Top of a pupil's programmable controller, 3,000 a year. Datum in mm: middle of the case's underside.

- Base: 116 x 140 outside, corners 6 in radius, walls 1.2, rim at z 20.4. Its screws (2.6 tapping) come up through the circuit board at x ±49, y -37 and 61. The board's top is at z 9.2, and the lid must hold it down.
- Screen: glass 46 x 34, centred at (-15, 48), top at z 24.4.
- Two button stems, 3.1 thick, at (26, 60) and (37, 60), up to z 28.2.
- Breadboard, 35 x 47 x 8.5, centred at (31, 24) on top; nothing may exceed z 33.
- Jumper wires reach an eight-pin header, pitch 2.54, at (8, 20).
- The cell's top is at z 21.1 at (19, -56); a 5 mm foam pad holds it.
- Warm parts near (8, -16) need air.

The screen sets the height. With its glass at 24.4 mm, the lid's underside lies at 24.7 and its top at 26, a 1.3 mm ABS wall. The foam over the cell is then squeezed from 5 to 3.6 mm.

A breadboard set on top would reach 34.5 mm, so it sits in a recess 2.5 mm deep and ends at 32.

Four bosses run down from the lid to the board. They take the screws and clamp the board in one go. Their holes are 2.0 mm for the first 8.5 mm, where the thread cuts, and taper beyond.

The screen's window is 37 x 30 mm, so the lid covers the glass's edges. Button holes are 4.2 mm, a slot lets jumpers down to the header, and six slots 1.6 mm wide vent the warm parts. Six short pegs drop inside the base's walls and line up the rim.

The model, in CadQuery:

```python
"""Controller lid."""

import cadquery as cq

DRAFT = 0.6
WALL = 1.5
PILOT = 2.0
PILOT_L = 8.5
SCREW_BOSS = 5.4
SIDES = (1, -1)  # toward +x, toward -x
CASE_W = 116
CASE_L = 140
CASE_H = 26
BASE_H = 20.4
CASE_R = 6
LID_WALL = 1.3
BOARD_T = 1
BOARD_Z = 8.2
BOARD_TOP = BOARD_Z + BOARD_T
CASE_SCREWS = [(x, y) for x in (49, -49) for y in (-37, 61)]
HEADER_PITCH = 2.54
SCREEN_AT = (-41, 48)
JUMPERS_AT = (8, 20)
BUTTONS = [(26, 60), (37, 60)]
BREADBOARD_AT, BREADBOARD = (31, 24), (35, 47, 8.5)
RECESS = 2.5


def rounded(width, length, radius):
    """A rectangle with round corners."""
    return cq.Sketch().rect(width, length).vertices().fillet(radius)


def turned(profile):
    """A half section of (r, z) points, revolved about z."""
    return cq.Workplane("XZ").polyline(profile).close().revolve(360, (0, 0, 0), (0, 1, 0))


def pilot_hole(depth):
    """A boss's hole: straight where the screw cuts its thread, then cored on with draft."""
    return turned([(0, 0), (PILOT / 2, 0), (PILOT / 2, PILOT_L), (0.8, depth), (0, depth)])


def case_cap(inset=0):
    """The lid's outer body, drawn in by inset."""
    return (
        cq.Workplane("XY", origin=(0, 0, BASE_H))
        .placeSketch(rounded(CASE_W - 2 * inset, CASE_L - 2 * inset, CASE_R - inset))
        .extrude(CASE_H - BASE_H - inset, taper=2)
        .faces(">Z")
        .edges()
        .fillet(2 - inset)
    )


def breadboard_recess(grow, start):
    """The breadboard's outline, grown, and sunk from start with draft."""
    long_x, long_y, _ = BREADBOARD
    return (
        cq.Workplane("XY", origin=(*BREADBOARD_AT, start))
        .placeSketch(rounded(long_x + 2 * grow, long_y + 2 * grow, grow + 0.2))
        .extrude(-RECESS, taper=2)
    )


under = CASE_H - LID_WALL
lid = case_cap().cut(case_cap(LID_WALL))

# the breadboard's recess
lid = lid.union(breadboard_recess(LID_WALL + 0.4, under)).cut(breadboard_recess(0.4, CASE_H))

lid = (
    lid.copyWorkplane(cq.Workplane("XY", origin=(0, 0, CASE_H)))
    .pushPoints([(SCREEN_AT[0] + 26, SCREEN_AT[1])])
    .placeSketch(rounded(37, 30, 1))
    .cutBlind(-LID_WALL)
    .pushPoints(BUTTONS)
    .circle(2.1)
    .cutBlind(-LID_WALL)
    # jumper wires reach the breadboard's header here
    .pushPoints([JUMPERS_AT])
    .placeSketch(rounded(HEADER_PITCH + 1.5, 8 * HEADER_PITCH + 1.5, 0.5))
    .cutBlind(-LID_WALL)
    # vents
    .pushPoints([(8 + 4 * (i - 2.5), -16) for i in range(6)])
    .slot2D(18, 1.6, 90)
    .cutBlind(-LID_WALL)
)

# ribs end in pegs that find the base's walls
for start, end, length, thick, inset in ((under, BASE_H, 4.2, WALL, 2.7), (BASE_H, BASE_H - 2, 3, 1.35, 3)):
    ribs = (
        cq.Workplane("XY", origin=(0, 0, start))
        .rarray(CASE_W - 22, CASE_L - 2 * inset, 2, 2)
        .rect(thick, length)
        .pushPoints([(s * (CASE_W / 2 - inset), 44) for s in SIDES])
        .rect(length, thick)
        .extrude(end - start, taper=DRAFT)
    )
    lid = lid.union(ribs)

boss_h = under - BOARD_TOP
boss = turned([(0, 0), (SCREW_BOSS / 2 - 0.1, 0), (SCREW_BOSS / 2 + 0.1, boss_h), (0, boss_h)])
hole = pilot_hole(boss_h - 0.5)
for x, y in CASE_SCREWS:
    lid = lid.union(boss.translate((x, y, BOARD_TOP))).cut(hole.translate((x, y, BOARD_TOP)))

result = lid
```
